- Turns a socket bit at the tip of a robot screwdriver and slides with it. Datum: the axis of its 4 mm cross pin, which drives it and is pressed in.
- Above: a spring presses on its end, 8 mm over the pin, with 7 to 27 N.
- Guide: a sintered bush, bore 10 H7, 15 mm long. It touches the holder from 71 to 126 mm below the pin and also shuts a vacuum chamber.
- Bit: seats 188 mm below the pin. Hexagon shank 6.35 mm, 9 mm long, held by a glued-in magnet, 6 mm across and 5 long.
- The sleeve above has an 11 mm bore.
- 2 N m, up to 1,000 rpm; 200 a year.

Guide and seal are the same surface, so roundness matters more than anything else. A plain cylinder with no shoulder can be ground centreless, and that sets the form: 196 mm of one diameter, 9.96 mm, which runs in the bush with 0.04 mm or a little more.

The stock is heat-treated 42CrMo4 bar, sawn to length. The lower end is drilled 6.3 mm, 14 mm deep: 9 for the shank and 5 for the magnet behind it. A 6.4 mm hexagon is then broached over the shank's length. At its corners only 1.3 mm of wall is left, which is why I want a strong steel.

The cross hole is 3.97 mm, so the pin is a press fit. It is the weakest section in torsion, at about 16 MPa under 2 N m.

The model, in FreeCAD:

```python
"""Bit holder. It stands upright on the z axis; z = 0 lies 88 mm below the cross pin's axis."""

import math

import FreeCAD as App
import Part
from FreeCAD import Vector

SLIP = 0.04
PRESS = 0.03
FEED_STROKE = 40
TIP_Z = -157
BIT_D = 10
BIT_TOP = 96
CROSS_PIN_Z = 88
CROSS_PIN_D = 4
BIT_TIP = TIP_Z + FEED_STROKE - 3  # the socket waits inside the nozzle, and stands 3 mm out at full feed
BIT_SEAT, SHANK_FLATS, SHANK_L, HOLDER_PILOT, MAGNET = BIT_TIP + 20, 6.35, 9, 6.3, (6, 5)  # ISO 1173 C 6.3
BIT_HOLDER_D = BIT_D - SLIP  # it runs in a sintered bush, ISO 2795, whose bore is H7 once it is pressed in


def hexagon(flats, z):
    r = flats / 2 / math.cos(math.radians(30))
    angles = [math.radians(60 * i) for i in range(6)]
    points = [Vector(r * math.cos(a), r * math.sin(a), z) for a in angles]
    return Part.Face(Part.makePolygon(points + points[:1]))


deep = SHANK_L + MAGNET[1]
holder = Part.makeCylinder(BIT_HOLDER_D / 2, BIT_TOP - BIT_SEAT, Vector(0, 0, BIT_SEAT))
holder = holder.cut(hexagon(SHANK_FLATS + 0.05, BIT_SEAT).extrude(Vector(0, 0, SHANK_L)))
holder = holder.cut(Part.makeCylinder(HOLDER_PILOT / 2, deep, Vector(0, 0, BIT_SEAT)))
holder = holder.cut(Part.makeCone(HOLDER_PILOT / 2, 0, 0.3 * HOLDER_PILOT, Vector(0, 0, BIT_SEAT + deep)))
holder = holder.cut(
    Part.makeCylinder((CROSS_PIN_D - PRESS) / 2, BIT_D, Vector(0, -BIT_D / 2, CROSS_PIN_Z), Vector(0, 1, 0))
)

result = holder
Part.show(result)
```
